At the front and rear of a small flying toy, two thin leads run from an infrared lamp to the hub along an open channel. They need a cover against fingernails and snagging.

All radii are from the toy's centre. The lamp's flange, 3.8 mm across and 1 mm thick, rests against a wall at 48 mm, with its legs pointing inward. The hub's cover begins at 21.5 mm. The channel between is 5.4 mm wide, and its floor lies 2.8 mm below the lamp's axis. The leads are 0.4 mm thick and bend down slightly on their way in. They come with their plug already on; it is 8.6 mm wide and shared with the toy's other rim lamps.

The cover goes on by hand before the lamp is fitted and must stay on by itself. 400,000 a year.

A soft tube does all of this, and stock sleeving needs no mould: TPE, cut to length.

The bore is 3.5 mm. Pushed over the 3.8 mm flange it stretches by about 9 %, which holds it without glue. The plug doesn't pass through the bore, so the tube goes on over the lamp's 3 mm head and is drawn back along the leads until its end is flush with the front of the flange. With a 0.5 mm wall it measures 4.5 mm outside, or about 4.8 mm where it is stretched, so it still drops into the 5.4 mm channel.

A length of 26 mm reaches from the wall at 48 mm to 22 mm, half a millimetre short of the hub's cover. The leads are thus covered for nearly the whole open stretch, and the tube can't get caught under the cover when that is screwed down. TPE follows the slight bend of the leads.

The part in build123d (millimetres):

```python
"""Lead sleeve, unstretched. z = 0 is its inner end, 22 mm from the toy's centre; z points outward along the lamp's axis."""

from build123d import *

ON_FLOOR = (Align.CENTER, Align.CENTER, Align.MIN)
SLEEVE_D, SLEEVE_WALL, SLEEVE_L = 4.5, 0.5, 26  # stretched over the diode's flange

with BuildPart() as sleeve:
    Cylinder(SLEEVE_D / 2, SLEEVE_L, align=ON_FLOOR)
    Cylinder(SLEEVE_D / 2 - SLEEVE_WALL, SLEEVE_L, align=ON_FLOOR, mode=Mode.SUBTRACT)

result = sleeve.part
```
